A small tracked carrier has a shallow welded hull, closed by a screwed lid. This is its right wall. 40 are needed a year.

Datum: middle of the length, at the underside of the belly; x forward, z up.

- The belly pan, of 1.5 mm steel sheet bent to an inside radius of 1.5, is welded along the wall. Its underside runs flat to x = ±433, rises to z = 77 at x = ±525, then stands upright.
- The lid's foam seal, 27 mm wide, lies at z = 139. Lid screws M6 stand 14 mm inside the outer face at x = 0, ±255.5 and ±511, in rivet nuts for a 9 mm hole.
- Two 30 x 30 mm tubes pass through and are welded in, at (-152, 57) and (174, 100). Each brings up to 3,000 N, up or down.
- A sealed connector with an M28 thread sits at (215, 90).
- The track runs 44 mm outside the wall.
- Rain, mud and stones.

The wall has to close the hull, carry two beams and give the lid a seat. I cut it from 1.5 mm S235, the same sheet as the pan, so both weld alike. Laser and press brake need no tool of their own at 40 a year.

The top edge is bent inward to a 32 mm rim. It holds the 27 mm seal and the five 9 mm holes for rivet nuts, and it stiffens the long edge. Bending inward keeps the outside flat beside the track.

The beam slots are 30.8 mm square with 3 mm corners. Common cold-formed 30 mm tube may measure up to 30.5 mm, 0.3 mm too wide for a slot of 30.2 mm; here it slides through with 0.15 mm a side. Round a tube of exactly 30 mm the gap is 0.4 mm a side, which can still be welded. At 3,000 N, the 24 mm flat of one side of the tube, between the corners, bears 83 MPa in 1.5 mm sheet, about a third of the steel's yield of 235 MPa.

The connector hole is 28.2 mm and leaves about 11.5 mm of sheet to the front slot. The lower corners are rounded to 3 mm, to follow the outside of the pan's bends.

The part in build123d (millimetres):

```python
"""Right hull side. Its outer face lies in y = 0; z counts from the ground, 135 below the belly's underside."""

import math
from build123d import *

SIDES = (-1, 1)  # right, left
HULL_L, HULL_W = 1050, 364
DECK_Z, DECK_T = 280, 4
GASKET_T = 2
HULL_T, HULL_R = 1.5, 1.5  # sheet and inside bend radius
KNEE_Z, UNDERCUT = 212, 40  # where the ends start to slope under, and their angle
BELLY_Z = 135
RIM_W = 32
DECK_INSET = 14
RIM_Z = DECK_Z - DECK_T - GASKET_T
BELLY_X = HULL_L / 2 - (KNEE_Z - BELLY_Z) / math.tan(math.radians(UNDERCUT))
SCREW_X, SCREW_Y = HULL_L / 2 - DECK_INSET, HULL_W / 2 - DECK_INSET
SIDE_SCREWS = [-SCREW_X / 2, 0, SCREW_X / 2]
DECK_SCREWS = [(x, y) for x in (-SCREW_X, SCREW_X) for y in (-SCREW_Y, 0, SCREW_Y)] + [(x, s * SCREW_Y) for s in SIDES for x in SIDE_SCREWS]
RIVET_HOLE = 9
BEAM = 30
REAR_BEAM, FRONT_BEAM = (-152, 192), (174, 235)  # x and z
SLOT_PLAY = 0.8  # cold-formed tube may measure 0.5 over its nominal size
TUBE_R = 3
MOTOR_SOCKET_AT = (215, 225)
MOTOR_SOCKET, SOCKET_PLAY = 28, 0.2


def folded(points, t, r):
    """Section of a sheet whose outer face follows the points, with the metal on their left."""
    ways = [(Vector(b) - Vector(a)).normalized() for a, b in zip(points, points[1:])]
    lefts = [Vector(-w.Y, w.X) for w in ways]
    inner = [Vector(p) + (a + b) * t / (1 + a.dot(b)) for p, a, b in zip(points, lefts[:1] + lefts, lefts + lefts[-1:])]
    with BuildSketch(mode=Mode.PRIVATE) as section:
        with BuildLine():
            Polyline(*points, *inner[::-1], close=True)
        make_face()
        for a, b, p, q in zip(ways, ways[1:], points[1:], inner[1:]):
            for corner, radius in zip((Vector(p), q), (r + t, r) if a.cross(b).Z > 0 else (r, r + t)):
                fillet(section.vertices().sort_by_distance(corner)[0], radius)
    return section.sketch


bend_z = RIM_Z - HULL_T - HULL_R
half = [(BELLY_X, BELLY_Z), (HULL_L / 2, KNEE_Z), (HULL_L / 2, bend_z)]
rim = folded([(RIM_W, RIM_Z), (0, RIM_Z), (0, bend_z - 1)], HULL_T, HULL_R)
with BuildPart() as side:
    with BuildSketch(Plane.XZ) as wall:
        Polygon(*half, *[(-x, z) for x, z in half[::-1]], align=None)
        fillet([v for v in wall.vertices() if v.Y < KNEE_Z + 1], HULL_R + HULL_T)
        with Locations(REAR_BEAM, FRONT_BEAM):
            RectangleRounded(BEAM + SLOT_PLAY, BEAM + SLOT_PLAY, TUBE_R, mode=Mode.SUBTRACT)
        with Locations(MOTOR_SOCKET_AT):
            Circle((MOTOR_SOCKET + SOCKET_PLAY) / 2, mode=Mode.SUBTRACT)
    extrude(amount=-HULL_T)
    with BuildSketch(Plane.YZ):
        add(rim)
    extrude(amount=HULL_L / 2, both=True)
    with Locations(*[(x, DECK_INSET, RIM_Z) for x, y in DECK_SCREWS if y < 0]):
        Hole(RIVET_HOLE / 2, HULL_T)

result = side.part
```
